This part carries the rubber pad on which a pallet rests, and hides the lift below it. Heights are from the lift beam's top face, with the lift down. The beam is 150 mm wide, 222 mm at its end plates, and 1,202 mm long over them. Each end has two M5 threads, 44 mm below the datum and 82 and 98 mm off centre towards the vehicle's nose. The pad, 234 × 1,214 × 10 mm, must lie flush with the deck's lower level at +14 mm, in an opening 8 mm larger all round. Below the deck the frame leaves less: 2 mm to a wall on the side away from the nose, and 3 mm to a rib at each end. The beam rises 90 mm, and may overrun by 8 mm at either end; no gap may open that could catch a hand. Jack screws of 40 mm at ±400 mm and 50 mm collars at ±200 mm end at −6 mm and don't rise with the beam; the screws turn. A sensor arm 60 mm wide and 6 mm thick leaves the middle of the beam on the nose side, down to −65 mm, and rises with it through a notch in the deck, which stands at +29 mm there. Two switches in the nose-side wall must sense each end of travel 4 mm past the stroke: looking towards the nose, the lower is at −98 mm, 120 mm right of centre, and the upper at −10 mm, 120 mm left. The pad bears 17.2 kN; make 120 a year.

A plate alone would leave an open slot when it rises, so this is a tray with its sides turned down. Folded 4 mm aluminium keeps the moving weight low; 5052 takes the 5 mm bend radius without cracking.

The sides reach down to −94 mm. With the beam 98 mm up, their edge is still 10 mm below the deck. Each folded corner keeps an open slit of 6 mm, narrower than the gap round the pad. Inside, the tray is 1,206 mm long, which leaves 2 mm at each end of the beam to drop it on and shim it. The screws are countersunk so that nothing stands out into the 8 mm gap. The side away from the nose has only 2 mm to its wall, and 1° out of square would take 1.6 mm of that, so it must be folded to within half a degree.

When the lift overruns downward, screws and collars come 2 mm above the beam. Four 54 mm holes let them through.

The lower switch reads the tray's edge itself. The upper one needs an edge 10 mm lower, so a 30 mm wide flag hangs there. A 64 mm slot in the same side passes the sensor arm. At full stroke its top is 4 mm above the deck there, but the arm fills it to within 2 mm. With the beam 98 mm up, 4 mm are open under the arm, too little for a finger.

The model, in build123d:

```python
"""Pad plate. Its apron is flush with the pad and stays below the deck over the whole stroke, so no gap opens that could catch a hand; a flag on its edge works the upper lift switch.
With the lift down, its four screws are reached through hatches in the vehicle's sides; taken off, it uncovers the jack nuts, the stop collars and the screw that clamps the lift motor's shaft."""

from math import atan2, degrees, hypot
from build123d import *

LEDGE_Z = 325
SHEET = 2
BEND_R = 2
HATCH_Z = 267
PAD_X = 1435
PAD_W = 234
PAD_L = 1214
PAD_T = 10
PAD_PLATE_T = 4
APRON_R = 5
APRON_Z = 217
PAD_SCREWS = (82, 98)
BEAM_TOP = LEDGE_Z - PAD_T - PAD_PLATE_T
JACK_Y = 400
ROOF_HOLE = 60
POST_Y = 200
LIMIT_Y, FLAG_W, FLAG_H = 120, 30, 10
FEELER_Z = 252
FEELER_PITCH = 44
EAR = 8
CLEAR = {3: 3.4, 4: 4.5, 5: 5.5, 6: 6.6, 8: 9, 10: 11, 12: 13.5}
DOWN = (Align.CENTER, Align.CENTER, Align.MAX)
CUT = Mode.SUBTRACT
ALONG_X = Location(Plane.YZ)
FRONT = Location(Plane.XZ)


def circle_of(pcd, count, start=0, z=0):
    return [Rot(0, 0, start + 360 * k / count) * Pos(pcd / 2, 0, z) for k in range(count)]


def seen_from(home, places):
    return [home.inverse() * p for p in places]


ENDS = [Rot(0, 0, 0), Rot(0, 0, 180)]
APRON_SCREWS = [Pos(PAD_X + x, 0, HATCH_Z) * e * Pos(0, -PAD_L / 2) * FRONT for e in ENDS for x in PAD_SCREWS]


def outline(points, radius=0):
    """A polygon, its corners rounded."""
    turning = sum(a[0] * b[1] - a[1] * b[0] for a, b in zip(points, [*points[1:], points[0]]))
    with BuildSketch() as sketch:
        Polygon(*(points if turning > 0 else points[::-1]), align=None)
        if radius:
            fillet(sketch.vertices(), radius)
    return sketch.sketch


def slab(length, width, radius=0):
    with BuildSketch() as sketch:
        RectangleRounded(length, width, radius) if radius else Rectangle(length, width)
    return sketch.sketch


def drill(places, d, depth):
    with Locations(*places):
        Cylinder(d / 2, depth, align=DOWN, mode=CUT)


def countersink(places, d, depth):
    """The seat of an ISO 10642 screw."""
    drill(places, CLEAR[d], depth)
    with Locations(*places):
        Cone(d / 2, 1.12 * d, 0.62 * d, align=DOWN, mode=CUT)


def window(places, length, width, radius, depth):
    for place in places:
        extrude(place * slab(length, width, radius), -depth, mode=CUT)


def block(places, length, width, height, radius=0):
    for place in places:
        extrude(place * slab(length, width, radius), height)


def flange(flat, a, b, angle, shape, t=SHEET, radius=BEND_R):
    """A bend and its flange to the left of the edge a-b of the sheet that lies on flat. shape: a length, or an outline from a. Gives the flange's own flat."""
    length, radius = hypot(b[0] - a[0], b[1] - a[1]), max(radius, t)
    edge = flat * Pos(*a) * Rot(0, 0, degrees(atan2(b[1] - a[1], b[0] - a[0])))
    centre = Pos(0, 0, t + radius if angle > 0 else -radius)
    hinge = Axis((0, 0, 0), (angle, 0, 0)).located(edge * centre)
    revolve(edge * Pos(length / 2, 0, t / 2) * FRONT * slab(length, t), hinge, abs(angle))
    bent = edge * centre * Rot(angle, 0, 0) * centre.inverse()
    extrude(bent * outline(shape if isinstance(shape, list) else [(0, 0), (length, 0), (length, shape), (0, shape)]), t)
    return bent


back = APRON_R + PAD_PLATE_T
x, y, leg, ear = PAD_W / 2 - back, PAD_L / 2 - back, BEAM_TOP - APRON_R - APRON_Z, APRON_R + 0.5
with BuildPart() as part:
    extrude(slab(2 * x, 2 * y), PAD_PLATE_T)
    for end in ENDS:
        flange(end, (1 - x, y), (x - 1, y), -90, leg, PAD_PLATE_T, APRON_R)
        side = [(y - 1, 0), (y - 1 + ear, ear), (y - 1 + ear, leg)]
        flange(end, (x, y - 1), (x, 1 - y), -90, [(y - 1 + s * u, v) for s in (1, -1) for u, v in side[::s]], PAD_PLATE_T, APRON_R)
    block([Pos(PAD_W / 2 - PAD_PLATE_T, LIMIT_Y, APRON_Z - BEAM_TOP) * ALONG_X], FLAG_W, 2 * FLAG_H, PAD_PLATE_T, 3)
    window([Pos(PAD_W / 2, 0, APRON_Z - BEAM_TOP) * ALONG_X], FEELER_PITCH + 2 * EAR + 4, 2 * (FEELER_Z + 2 - APRON_Z), 2, PAD_PLATE_T)
    drill([p for y in (JACK_Y, POST_Y) for p in circle_of(2 * y, 2, 90, PAD_PLATE_T)], ROOF_HOLE - 6, PAD_PLATE_T)
    countersink(seen_from(Pos(PAD_X, 0, BEAM_TOP), APRON_SCREWS), 5, PAD_PLATE_T)

result = part.part
```
